We need the seat that joins a lifting mast to a welded tube base; 200 a year. Datum: centre of the seat, x along the base.

Below it, two 100 mm square tubes run along x at y ±135, starting at x −55. In front of them a 200 mm wide crosswise tube ends at x −55. All tops are level.

On top stands the mast's foot, 260 × 450 mm, with six 11 mm holes at x −110, 0 and 110, y ±208. A bearing stand for the lift's ball screw also rests here. Its two feet cover x −29 to 43 and y 46 to 76 on each side, with 9 mm holes at x −15 and 29, y ±65. Screw and mast must stand parallel.

A belt is changed by dropping it below an 82 mm wheel at x 5, so keep that area open. The mast tips with up to 1,700 N m. Indoors, dusty.

Mast and screw stay parallel only if both stand on one true face. So this is a single plate, 260 × 450 mm, laser-cut from 15 mm S235, welded to the base and only then faced to 12 mm and tapped. Welding would pull a finished face out of flat.

Three openings are cut, each 180 mm long. The middle one, 92 mm wide, lets the belt drop. The outer two, 60 mm wide, lie over the base tubes, so the plate can also be welded to them from inside its outline. Between the openings remain strips 54 mm wide, which carry the stand's feet.

Six M10 threads take the mast. With 1,700 N m along x, the two far screws pull with at most 1,700/0.24/2 = 3.5 kN each, measured from the opposite edge. Four M8 threads hold the stand. All go right through the plate, but two of the M10 end on the crosswise tube and need a bottoming tap.

The model, in FreeCAD:

```python
"""Mast pad. Its milled face carries the mast and the ball screw's stand, and so keeps the screw parallel to the mast's rails."""

import FreeCAD as App
import Part
from FreeCAD import Vector

AXIS_X = 935  # axis of the column that the mast lifts; like PAD_X, measured from the front of the base
PAD_X, PAD_L, PAD_W, PAD_T = 770, 260, 450, 12
BELT_WAY_W = 92
PAD_WAY_L, WELD_WAY_Y, WELD_WAY_W = 180, 130, 60  # the pad's openings: under the belt, and over each base tube that it is welded to
MAST_BOLTS = [(x, y) for x in (-110, 0, 110) for y in (-208, 208)]
BLOCK_H = 45
COLUMN = 200
CARRIAGE_T = 15
CARRIAGE_X = AXIS_X - COLUMN / 2 - CARRIAGE_T
RAIL_X = CARRIAGE_X - BLOCK_H  # rail seats, and the ball screw's axis
DRIVE_BOLT_Y = 65
STAND_BOLT_X = (-20, 24)


def drill(shape, d, depth, places):
    return shape.cut([Part.makeCylinder(d / 2, depth, p - Vector(0, 0, depth)) for p in places])


def rounded(length, width, height, r, y=0):
    box = Part.makeBox(length, width, height, Vector(-length / 2, y - width / 2, 0))
    corners = [e for e in box.Edges if e.BoundBox.ZLength > height / 2]
    return box.makeFillet(r, corners)


STAND_BOLTS = [(x, y) for x in STAND_BOLT_X for y in (-DRIVE_BOLT_Y, DRIVE_BOLT_Y)]

pad = rounded(PAD_L, PAD_W, PAD_T, 6)
for y, width in ((0, BELT_WAY_W), (-WELD_WAY_Y, WELD_WAY_W), (WELD_WAY_Y, WELD_WAY_W)):
    pad = pad.cut(rounded(PAD_WAY_L, width, PAD_T, 20, y))
pad = drill(pad, 10, PAD_T, [Vector(x, y, PAD_T) for x, y in MAST_BOLTS])
pad = drill(pad, 8, PAD_T, [Vector(RAIL_X + x - PAD_X, y, PAD_T) for x, y in STAND_BOLTS])

result = pad
Part.show(result)
```
